Hub of the side brush under a robot vacuum: it ties three soft arms to the drive shaft, and the owner replaces the whole brush with a screwdriver.

Measured in mm above the floor, on the brush's axis:
- Square shaft of 5.6 with corners rounded by 0.8, from a shoulder at z 16.5 down to its end at z 10.0. The end has a hole for a 2.9 screw, whose head is 5.5 across and 2.4 high.
- A TPU ring with the arms is moulded round the hub afterwards. The ring is 25 across and ends at z 14.
- Nothing but the soft parts may hang below z 5.
- Torque 0.03 N m at 300 rpm, 0.09 N m at peak when hair or a cable catches.
- Dust and hair all round.
- 500,000 a year, plus spares.

ABS is stiff enough for the square, and TPU bonds to it when moulded over. The bond on the rim alone, 22 mm across and 4 mm high, has 276 mm². The peak torque puts 0.09 N m / 11 mm = 8 N on it, so the hub stays round, without keys.

It is an injection moulded dish with a central stem. The groove between stem and rim keeps the walls to about 3.5 mm at most, where a solid hub would sink. The rounded underside sheds hair.

The socket is 5.8 mm square at its mouth, 0.1 mm a side over the shaft. Its floor is at z 10.0, against the shaft's end, and the top stops 0.2 mm short of the shoulder. The screw therefore clamps the 1.8 mm floor to the shaft and leaves no rocking seat. Its head sinks into a recess of 6.4 mm and ends above the hub's lowest face at z 5.6, out of the way of hair.

The part in CadQuery (millimetres):

```python
"""Brush hub."""

import cadquery as cq

WALL = 3
DEEP = 0.6
CLEAR = 3.3
FLOOR_Z = 22
FLOOR_TOP = FLOOR_Z + WALL
CASE_DEEP = 12.8
GEAR_COVER_T = 3
BRUSH_HUB_D = 25
BRUSH_SQUARE = 5.6

CASE_TOP = CASE_DEEP + GEAR_COVER_T

BRUSH_SHOULDER, BRUSH_END = 24.3, 30.8
BRUSH_TOP = FLOOR_TOP + CASE_TOP - BRUSH_SHOULDER
BRUSH_SEAT = FLOOR_TOP + CASE_TOP - BRUSH_END - 1.8


def make_brush_hub():
    r, top = BRUSH_HUB_D / 2 - 1.5, BRUSH_TOP - 0.2
    hub = (
        cq.Workplane("XZ")
        .moveTo(0, BRUSH_SEAT - 2.6)
        .lineTo(5.4, BRUSH_SEAT - 2.6)
        .threePointArc((9.3, BRUSH_SEAT - 1), (r - 0.1, 10))
        .lineTo(r, 14)
        .lineTo(r - 1.8, 14)
        .lineTo(r - 2.1, 10.4)
        .lineTo(5.6, 9)
        .lineTo(5.4, top)
        .lineTo(0, top)
        .close()
        .revolve(360, (0, 0, 0), (0, 1, 0))
    )
    square = (
        cq.Workplane("XY", origin=(0, 0, top))
        .placeSketch(
            cq.Sketch().rect(BRUSH_SQUARE + 0.2, BRUSH_SQUARE + 0.2).vertices().fillet(0.6)
        )
        .extrude(BRUSH_SEAT + 1.8 - top, taper=DEEP)
    )
    head = cq.Workplane("XY").circle(6.4 / 2).extrude(BRUSH_SEAT)
    screw = cq.Workplane("XY").circle(CLEAR / 2).extrude(top)
    return hub.cut(square).cut(head).cut(screw)


result = make_brush_hub()
```
